Four folding tools of a pocket multitool, each with a 2.5 mm hole, turn on this pin at the tail of the body. It also ties the two 1.5 mm outer plates together over an inner stack of 12.0 mm; the near plate and the three dividers have 2.5 mm holes, the far plate one of 2.0 mm. Fixing it must not pinch the tools, a hard grip on three of them when shut loads it across with about 0.93 kN shared between them, the ends are touched by the hand and by sweat, and the yearly need is 100,000.

If both ends were simply riveted tight, the plates would clamp the tools. So the pin has a shoulder: 2.45 mm through the near plate and the stack, then 1.95 mm through the far plate. The length from the near head to the shoulder is 13.6 mm, against 13.5 mm of near plate and stack. The far plate is set against the shoulder, and 0.1 mm of end play stays in the stack.

It is headed from 304 drawn wire, and the narrow end is set over the far plate. The tools get 0.05 mm of play on the pin.

The outermost tool's share is some 0.31 kN. Half of this crosses the narrow end, 155 N on 3.0 mm², or about 52 MPa in shear. Heads are 3.1 mm across and 1.0 mm high, with rounded rims.

The end play has a price: if it all gathers at one tool, that tool wobbles a little more.

The part in FreeCAD (millimetres):

```python
"""Rear pin."""

import FreeCAD as App
import Part
from FreeCAD import Vector

PLATE_T, LINER_T, LAYER_T = 1.5, 1.0, 2.25
WIDTH = 2 * PLATE_T + 4 * LAYER_T + 3 * LINER_T
REAR_D = 2.5
REAR_HEAD = (3.1, 1.0)
PIN_PLAY = 0.05
HEAD_R = 0.45
REAR_TAIL_D = 2.0
END_PLAY = 0.1
head = REAR_HEAD
far_hole = REAR_TAIL_D
hole = REAR_D
near_hole = REAR_D
end_play = END_PLAY

z = -WIDTH / 2 - head[1]
sections = [
    (head[0], head[1]),
    (far_hole - PIN_PLAY, PLATE_T),
    (hole - PIN_PLAY, WIDTH - 2 * PLATE_T + end_play),
    (near_hole - PIN_PLAY, PLATE_T),
    (head[0], head[1]),
]
cylinders = []
top = z
for diameter, length in sections:
    cylinders.append(Part.makeCylinder(diameter / 2, length, Vector(0, 0, top)))
    top += length
piece = cylinders[0].multiFuse(cylinders[1:]).removeSplitter()

rims = [
    e
    for e in piece.Edges
    if abs(e.CenterOfMass.z - z) < 1e-4 or abs(e.CenterOfMass.z - top) < 1e-4
]
piece = piece.makeFillet(HEAD_R, rims)

result = piece
Part.show(result)
```
